Where a glider's rudder shaft leaves its gear head, it needs a plain bearing on the wet side of its seals. The shaft is 5.96 mm across, polished stainless, and swings 28 degrees each way with up to 25 N of side load. The aluminium head has a 9.5 mm seat, 2.5 mm deep from its top face. Below it lies an 8.4 mm seal bore, whose mouth opens to 9.2 mm in a 60 degree cone. The upper O-ring ends 0.95 mm below the seat's floor and must not creep into the cone. The space is full of sea water and cannot be greased; 60 a year.

Acetal runs on wet stainless without grease, does not corrode and swells little, so I turn the bush from acetal bar, with outside and bore in one set-up to keep them concentric.

The body is 9.56 mm across, 0.06 mm over its seat, and is pressed in flush. Its bore is 6.08 mm. Pressing closes it by up to the same 0.06 mm, which still leaves the shaft free.

The cone is needed to slip the O-rings in, but afterwards it would give the upper ring a place to roll into. A short nose, 8.3 mm across and 0.7 mm long, reaches through the mouth and leaves 0.25 mm above the ring. It also lengthens the bush to 3.2 mm. The bore's chamfers, 0.2 mm at each end, leave 2.8 mm of that to bear, where 25 N over 6 x 2.8 mm is only 1.5 MPa.

The part in FreeCAD (millimetres):

```python
"""Rudder bush. z = 0 is the level of the seat's floor, and z rises towards the head's top face."""

import FreeCAD as App
import Part
from FreeCAD import Vector


def half_section(outside, inside):
    """The face between an outer and an inner profile, to be revolved about z."""
    points = [Vector(r, 0, z) for r, z in outside + inside[::-1]]
    return Part.Face(Part.makePolygon(points + points[:1]))


def steps(*lengths):
    """A stepped profile from (diameter, from z, to z)."""
    return [p for d, z0, z1 in lengths for p in ((d / 2, z0), (d / 2, z1))]


def broken(r, z0, z1, c=0.5):
    """An outer profile of one radius with both ends chamfered; a negative c gives a bore's."""
    return [(r - c, z0), (r, z0 + abs(c)), (r, z1 - abs(c)), (r - c, z1)]


HEAD_BUSH_SEAT_D, HEAD_BUSH_SEAT_DEPTH = 9.5, 2.5
HEAD_GLAND_D = 8.4
GLAND_NOSE = 0.7  # length of the bush's nose, which reaches through the lead-in
RUDDER_BUSH = half_section(
    steps((HEAD_GLAND_D - 0.1, -GLAND_NOSE, 0)) + broken(HEAD_BUSH_SEAT_D / 2 + 0.03, 0, HEAD_BUSH_SEAT_DEPTH, 0.3),
    broken(3.04, -GLAND_NOSE, HEAD_BUSH_SEAT_DEPTH, -0.2),
)

turned = RUDDER_BUSH.revolve(Vector(0, 0, 0), Vector(0, 0, 1), 360)
result = Part.makeSolid(turned.Shells[0])
Part.show(result)
```
